Two parallel members carry a robot's carton table on its pedestal. Design one; 2,000 a year are needed. Datum: the member's middle, with y along it.

- Below: a pedestal flange that supports it out to y ±154, with M8 threads on its centreline at y ±115 and ±138.
- Above: the table's plate, 40 higher than the flange, held by M4 screws at y ±200.
- From below, M4 screws at y ±267 hold trim.
- Cross members 40 high are welded to its sides at y 0 and ±330.
- Room for its length: 920.
- Worst load, off centre and braking: 650 N m of bending at the flange's edge.
- The screws into the flange must be reachable from above before the plate goes on.

The height is given as 40, and the load is bending, so a box tube stood on edge fits: 30 x 40 with a 3 mm wall, sawn to 890. Its flat sides suit the welded cross members.

The M8 screws clamp only the lower wall, through 9 mm holes. Above each one, a 14 mm hole in the upper wall lets the 13 mm head and its key pass. These holes make the weakest section, with a modulus of about 2,500 mm³. There, 650 N m gives roughly 260 MPa. S235 would yield, so the tube is S355.

A 3 mm wall would give an M4 screw only four turns of thread. The plate and trim screws therefore get countersunk 6 mm holes for rivet nuts, two above and two below, which sit flush with the faces.

The model, in build123d:

```python
"""Table beam. The origin is at the middle of its length, on the underside; z points up."""

import math
from build123d import *

UP, DOWN = (0, 0, 1), (0, 0, -1)
CLEAR = {3: 3.4, 4: 4.5, 5: 5.5, 6: 6.6, 8: 9, 10: 11}  # ISO 273 medium
SHROUD_Y = 254
BEAM_W = 30
BEAM_H = 40
BEAM_WALL = 3


def tan(degrees):
    return math.tan(math.radians(degrees))


def grid(x, y, z, about=(0, 0)):
    """The corners of a rectangle of these half sizes; two points if one of them is 0."""
    return [(about[0] + u, about[1] + v, z) for u in sorted({x, -x}) for v in sorted({y, -y})]


def plain(points, d, depth, way=DOWN, **more):
    """Drilled holes, from their mouths; more: countersink (its diameter)."""
    return [dict(at=tuple(p), along=tuple(way), d=d, depth=depth, **more) for p in points]


def drill(holes):
    """Cuts a table of holes from the part in hand."""
    tools = []
    for hole in holes:
        r, depth = hole["d"] / 2, hole["depth"] + (0 if hole.get("blind") else 0.3)
        wall = [(r, -0.3)]
        if "tap" in hole:
            major, end = hole["tap"] / 2, hole["tap_depth"]
            wall, r = ([(major, -0.3), (major, end), (r, end)], r) if hole["blind"] else ([(major, -0.3)], major)
        if "countersink" in hole:
            wall = [(hole["countersink"] / 2 + 0.3, -0.3), (r, hole["countersink"] / 2 - r)]
        point = r / tan(70) if hole.get("blind") else 0
        outline = Wire.make_polygon([(x, 0, z) for x, z in [(0, -0.3), *wall, (r, depth), (0, depth + point)]])
        tools.append(Plane(hole["at"], z_dir=hole["along"]).location * Solid.revolve(Face(outline), 360, Axis.Z))
    add(tools, mode=Mode.SUBTRACT)


BEAM_L = 890
COLLAR_W = 26
BEAM_SCREW_Y = 200
RIVET_NUT = (6, 9, 10)  # body, countersunk head, length
BEAM_BOLT_Y = (115, 138)
TABLE_BEAM_HOLES = [
    *plain([p for y in BEAM_BOLT_Y for p in grid(0, y, 0)], CLEAR[8], BEAM_WALL, UP), *plain([p for y in BEAM_BOLT_Y for p in grid(0, y, BEAM_H)], 14, BEAM_WALL),
    *plain(grid(0, SHROUD_Y + COLLAR_W / 2, 0), RIVET_NUT[0], BEAM_WALL, UP, countersink=RIVET_NUT[1]), *plain(grid(0, BEAM_SCREW_Y, BEAM_H), RIVET_NUT[0], BEAM_WALL, countersink=RIVET_NUT[1])]
BEAM_CORNER = 4
length = BEAM_L
wall = BEAM_WALL
holes = TABLE_BEAM_HOLES

with BuildPart() as tube:
    with BuildSketch(Plane.XZ):
        with Locations((0, BEAM_H / 2)):
            RectangleRounded(BEAM_W, BEAM_H, BEAM_CORNER)
            RectangleRounded(BEAM_W - 2 * wall, BEAM_H - 2 * wall, BEAM_CORNER - wall, mode=Mode.SUBTRACT)
    extrude(amount=length / 2, both=True)
    drill(holes)

result = tube.part
```
